This is the frame that carries the crossed blades of a potato cutter and lifts off for washing.

- Datum: grid centre, with axes along the blades. The grid stands on one corner.
- Clear opening for the potato: 85.7 mm square.
- Blade ends sit in four slotted plastic strips, one per side, each 74 mm long, 9 mm wide along the potato's travel and 4 mm thick, with 3 mm rounded ends. They lie just outside the opening.
- Behind it: a flat seat on the machine, with two 9.9 mm pilots at (47.4, −47.4) and (−47.4, 47.4), 10 mm long and each with an M6 thread on its end, and an M6 stud at (−47.4, −47.4). Wing nuts on all three clamp the cover and this part to the seat.
- In front: a 5 mm steel cover that takes the blades' thrust, with 4.5 mm screw holes at (47.4, 47.4), (−51.5, 0) and (0, −51.5).
- Thrust on the cover up to 1,500 N; this part must stiffen it.
- Acid juice, brushing, daily handling. 4,000 a year.

I make this a square ring in A356, gravity die cast: 114 mm outside and 12.7 mm thick, drafted inside and out. That leaves a rim of 14 mm, enough for the pilots at the corners and thick enough to back up the cover.

The strips drop into pockets cut from the cover side. The pockets are 9.1 mm deep for 9 mm strips, so the cover closes on the rim and the strips are trapped with 0.1 mm to spare. A floor of 3.6 mm stays under them. Corners of 3 mm radius match the strips and suit an ordinary milling cutter.

Grid position depends on pockets and pilot holes together, so they are machined in one set-up. The pilot holes are 10 mm. The stud's hole is 6.6 mm, loose, because two pilots already locate the ring.

Three M4 threads take the cover's screws. The one at (47.4, 47.4) ties the cover to this thicker ring at the corner that no wing nut holds, just where it would bend most. The two at mid-side tie it halfway between wing nuts.

The model, in FreeCAD:

```python
"""Blade holder."""

from math import radians, sqrt, tan

import FreeCAD as App
import Part
from FreeCAD import Vector

SIDES = (-1, 1)
ROD_Y = 67
DRAFT = 1.5
PILOT_D = 10
PITCH, BLADES = 9.525, 8
OPENING, OPENING_R = (BLADES + 1) * PITCH, 6
HOLDER_A, HOLDER_R, HOLDER_T = 114, 9, 12.7
STUD_HOLE_D = 6.6
COVER_THREAD = 4
CORNER, RIM = ROD_Y / sqrt(2), 51.5
ROD_HOLES = [(side * CORNER, -side * CORNER) for side in SIDES]
STUD_HOLE = (-CORNER, -CORNER)
SCREW_HOLES = [(CORNER, CORNER), (-RIM, 0), (0, -RIM)]
TAB_W = 9  # width of the spacers, and of the blades in the outer cells; their ends bear on the cover
POCKET_DEPTH, POCKET_PLAY = TAB_W + 0.1, 0.2
SPACER_L = 74
SPACER_T = 4
SPACER_R = 3

ORIGIN, Z_AXIS = Vector(0, 0, 0), Vector(0, 0, 1)


def tapered_square(side, radius, bottom, top):
    """Rounded square block, HOLDER_T high; bottom and top are added to each side's distance from the axis."""
    c = side / 2 - radius
    low, high = side / 2 + bottom, side / 2 + top
    profile = Part.makePolygon([
        Vector(-low, -c, 0),
        Vector(low, -c, 0),
        Vector(high, -c, HOLDER_T),
        Vector(-high, -c, HOLDER_T),
        Vector(-low, -c, 0),
    ])
    slab = Part.Face(profile).extrude(Vector(0, 2 * c, 0))
    corner = Part.makeCone(radius + bottom, radius + top, HOLDER_T, Vector(c, c, 0), Z_AXIS, 90)
    parts = [slab.rotated(ORIGIN, Z_AXIS, 90)]
    parts += [corner.rotated(ORIGIN, Z_AXIS, angle) for angle in (0, 90, 180, 270)]
    return slab.multiFuse(parts).removeSplitter()


def holder_casting():
    """z = 0 lies on the machine's seat, and the cover side is up."""
    # the wide end is on top
    casting = tapered_square(HOLDER_A, HOLDER_R, -HOLDER_T * tan(radians(DRAFT)), 0)
    opening = tapered_square(OPENING, OPENING_R, 0, HOLDER_T * tan(radians(2)))
    return casting.cut(opening)


# pockets for the spacers
pocket_l, pocket_w = OPENING + 2 * SPACER_T + POCKET_PLAY, SPACER_L + POCKET_PLAY
pocket = Part.makeBox(
    pocket_l, pocket_w, POCKET_DEPTH, Vector(-pocket_l / 2, -pocket_w / 2, HOLDER_T - POCKET_DEPTH)
)
upright = [e for e in pocket.Edges if abs(e.tangentAt(e.FirstParameter).z) > 0.9]
pocket = pocket.makeFillet(SPACER_R, upright)
holder = holder_casting()
for angle in (0, 90):
    holder = holder.cut(pocket.rotated(ORIGIN, Z_AXIS, angle))

for places, d in ((ROD_HOLES, PILOT_D), ([STUD_HOLE], STUD_HOLE_D), (SCREW_HOLES, COVER_THREAD)):
    for x, y in places:
        holder = holder.cut(Part.makeCylinder(d / 2, HOLDER_T, Vector(x, y, 0)))

result = holder.removeSplitter()
Part.show(result)
```
